- A fixed lining that leads a robot's cable bundle, 21 mm thick, up through a greased gearcase and keeps grease off it.
- Datum: the machined seat on the gearcase floor, z = 0, on the vertical axis.
- Floor: 40 mm bore going down; three M4 threads on a 56 mm circle; a recess 45 mm wide and 1.6 mm deep holds a 40 x 2 O-ring.
- Round it turn a gear and a reducer input with a 43 mm bore, at up to 610 rpm.
- A lip seal for a 40 mm shaft, at z = 124 to 131, swings round it through 300° at 100°/s.
- Above the seal is a turning bore of 46 mm.
- The cables twist and rub inside. 200 needed yearly.

Cables rub on the inside and a seal on the outside, both slowly. Acetal is slippery, shrugs off grease and needs no coating, and 200 a year don't pay for a mould. It is turned from rod, in light cuts because the thin tube stands far out of the chuck.

The outside is 40 mm, as the seal asks, which leaves 1.5 mm to the spinning 43 mm bore. A 35 mm bore gives the 21 mm bundle room to twist and leaves a 2.5 mm wall.

A flange, 68 mm across and 5 mm thick, takes the three screws and squeezes the O-ring by 0.4 mm. Below it an 8 mm tail, 0.1 mm slack a side, centres the sleeve in the floor.

The tube ends at z = 140, 9 mm above the seal. Both mouths are chamfered inside, where the leads bend.

The part in CadQuery (millimetres):

```python
"""Cable sleeve."""

import cadquery as cq

LEAD = 0.5  # lead-in chamfer
SLEEVE_D, SLEEVE_BORE, SLEEVE_FLANGE, SLEEVE_FLANGE_T, SLEEVE_PCD, SLEEVE_L = 40, 35, 68, 5, 56, 140
SPIGOT_L = 8
CLEARANCE = {3: 3.4, 4: 4.5, 5: 5.5, 6: 6.6, 8: 9, 10: 11, 12: 13.5, 16: 17.5}

flange = cq.Workplane("XY").circle(SLEEVE_FLANGE / 2).extrude(SLEEVE_FLANGE_T).faces(">Z").edges().chamfer(LEAD)
tube = cq.Workplane("XY").circle(SLEEVE_D / 2).extrude(SLEEVE_L).faces(">Z").edges().chamfer(1)
spigot = cq.Workplane("XY").circle(SLEEVE_D / 2 - 0.1).extrude(-SPIGOT_L).faces("<Z").edges().chamfer(LEAD)

bore = cq.Workplane("XY", origin=(0, 0, -SPIGOT_L)).circle(SLEEVE_BORE / 2).extrude(SPIGOT_L + SLEEVE_L)
holes = (
    cq.Workplane("XY")
    .polarArray(SLEEVE_PCD / 2, 0, 360, 3)
    .circle(CLEARANCE[4] / 2)
    .extrude(SLEEVE_FLANGE_T)
)

sleeve = flange.union(tube).union(spigot).cut(bore).cut(holes)
sleeve = sleeve.faces(">Z").edges(cq.selectors.RadiusNthSelector(0)).chamfer(1)
sleeve = sleeve.faces("<Z").edges(cq.selectors.RadiusNthSelector(0)).chamfer(1.5)

result = sleeve
```
